- Drives a valve shaft both ways in a 40 mm cylinder at up to 6 bar, and lets end locks catch it.
- The faces that stop it are 97 mm apart; the stroke is 50 mm. Each end carries a cushion ring 32.6 mm outside, 25 mm inside and 2 mm thick.
- The rod is 23.95 mm across and enters 6 mm. An M8 x 40 screw from behind goes 12.5 mm into it.
- Locks: 6 mm pins, their tips chamfered 0.75 mm at 45°, reach to 17 mm from the axis. At rest their centres lie 7.6 mm behind the front face, or 8.15 mm ahead of the rear face. Keep 0.6 mm and 1.15 mm of play; a pin still down must ride over the end.
- A magnet ring 39 x 33 x 4 mm is centred 15 mm behind the front face.
- It also supports the rod's rear end sideways.
- 800 a year.

Of the 97 mm, 50 go to the stroke and 2 to the cushions, which stand 1 mm proud at each end. The piston is therefore 45 mm long. I turn it from 6061-T6 to 39.5 mm and hard anodise it, because steel pins catch on it.

Each end is a cone from 35 mm up to a hook 4 mm back, so a lowered pin rides up and drops behind. The cone starts 0.5 mm further out than the pin's tip, so it meets the pin on its 0.75 mm chamfer. The catch grooves are 8 mm wide with a 33 mm floor, 0.5 mm clear of the pin's tip.

Between them lie the magnet's groove, a seal groove that squeezes a 3 mm cord by 17%, and a 6 mm wide groove for a guide ring, which keeps metal off the cylinder wall.

The 24 mm socket centres the rod. A 1.5 mm deep step at its floor takes a 2 mm O-ring, which stops air leaking past the screw. The screw's head sinks into a 14 mm hole.

CAD program (build123d, mm):

```python
"""Piston."""

from build123d import *

gland_depth = 1.5
rod_d = 24
piston_d, piston_l, socket_depth, piston_gland_d = 39.5, 45, 6, 13.6
piston_hole = 8.5
piston_seat_d = 14
piston_seat = 33.5
magnet_groove, seal_groove, guide_groove = (33, 13, 4), (35, 19, 4), (37, 25, 6)
buffer_seat_d = 33
buffer_sunk = 1
hook_d, hook_l, hook_land, catch_d, catch_w = 35, 4, 0.5, 33, 8
piston_outside = [(hook_d, 0), (piston_d, hook_l - hook_land), (piston_d, piston_l - hook_l + hook_land), (hook_d, piston_l)]
catch_grooves = [(catch_d, start, catch_w) for start in (hook_l, piston_l - hook_l - catch_w)]
piston_rear = [(buffer_seat_d, piston_l), (buffer_seat_d, piston_l - buffer_sunk), (piston_seat_d, piston_l - buffer_sunk), (piston_seat_d, piston_seat), (piston_hole, piston_seat)]
piston_front = [(buffer_seat_d, 0), (buffer_seat_d, buffer_sunk), (rod_d, buffer_sunk), (rod_d, socket_depth), (piston_gland_d, socket_depth),
                (piston_gland_d, socket_depth + gland_depth), (piston_hole, socket_depth + gland_depth)]
profile = piston_outside + piston_rear + piston_front[::-1]
grooves = [magnet_groove, seal_groove, guide_groove, *catch_grooves]

with BuildPart(mode=Mode.PRIVATE) as body:
    with BuildSketch(Plane.XZ):
        with BuildLine():
            Polyline([(d / 2, z) for d, z in profile], close=True)
        make_face()
        for root, start, width in grooves:
            with Locations((root / 2, start)):
                Rectangle(root, width, align=Align.MIN, mode=Mode.SUBTRACT)
    revolve(axis=Axis.Z)

result = body.part
```
